Three electronic units of a driverless truck need a common mount on a vertical steel leg under the hood. The leg has four M6 threads in a rectangle 135 mm across and 228 high; the lower front one is the datum, with positions given rearward and up. The traction controller, 120 x 190, is centred at 4, 114 with M5 screws 104 x 176 apart. The steering controller, 100 x 96, is centred at 128, 164 with screws 84 x 82 apart. The I/O module, 114 x 102, is centred at 126, 60 with screws 98 x 88 apart. Together they weigh 2.75 kg. Both controllers shed their heat through their bases, and there is no fan. 200 sets a year.

Holding 2.75 kg is easy; drawing the heat out of two controller bases is the real task. The plate is aluminium 5052, which conducts nearly three times as well as mild steel, and it is 8 mm thick so that heat spreads sideways beyond each base. The temperature under load still has to be tested.

It is one square of 248 x 248 mm with 6 mm corners, which backs all three units completely. Four 6.6 mm holes take the screws to the leg. They lie 10 mm inside the upper and lower edges, where their heads miss the units.

The twelve M5 holes are tapped straight into the plate, so a unit can be changed from the front without reaching behind. The outline is laser-cut, then the holes are drilled and tapped.

The model, in FreeCAD:

```python
"""Controller plate. Its back lies on the leg at z = 0; x runs rearward and y up, which the tables call y and z.
The brief's datum, the lower front thread, lies at (-40, 350). Only the devices of side 1 sit on this plate."""

import FreeCAD as App
import Part
from FreeCAD import Vector

CLEAR = {3: 3.4, 4: 4.5, 5: 5.5, 6: 6.6, 8: 9, 10: 11, 12: 13.5, 14: 15.5}  # ISO 273 clearance holes
MOUNT_T = 8
MOUNT_SCREWS = [(y, z) for y in (-40, 95) for z in (350, 578)]
DEVICES = {  # side, y, z, width, height, depth
    "Traction controller": (1, -36, 464, 120, 190, 55), "Steering controller": (1, 88, 514, 100, 96, 45), "Chassis IO module": (1, 86, 410, 114, 102, 35),
    "Fuse holder": (-1, 118, 510, 44, 104, 35), "Main contactor": (-1, 40, 510, 64, 104, 55), "Charge contactor": (-1, -50, 510, 64, 104, 55), "Converter": (-1, -12, 404, 170, 88, 45),
    "Fuse block": (-1, 112, 404, 64, 88, 35)}


def holes(d, z0, z1, points):
    return [Part.makeCylinder(d / 2, z1 - z0, Vector(x, y, z0)) for x, y in points]


def slab(outline, t, r):
    """A polygon, its corners rounded, from the plane up by t."""
    points = [Vector(x, y, 0) for x, y in outline]
    solid = Part.Face(Part.makePolygon(points + points[:1])).extrude(Vector(0, 0, t))
    return solid.makeFillet(r, [e for e in solid.Edges if abs(e.CenterOfMass.z - t / 2) < 0.001])


def rect(x0, x1, y0, y1):
    return [(x0, y0), (x1, y0), (x1, y1), (x0, y1)]


def device_holes(name):
    width, height = DEVICES[name][3:5]
    return [(x, dz) for x in ((0,) if width < 70 else (8 - width / 2, width / 2 - 8)) for dz in (7 - height / 2, height / 2 - 7)]


side = 1

plate = slab(rect(-102, 146, 340, 588), MOUNT_T, r=6)
plate = plate.cut(holes(CLEAR[6], 0, MOUNT_T, MOUNT_SCREWS))
plate = plate.cut(holes(5, 0, MOUNT_T, [(DEVICES[name][1] + x, DEVICES[name][2] + z) for name in DEVICES if DEVICES[name][0] == side for x, z in device_holes(name)]))

result = plate
Part.show(result)
```
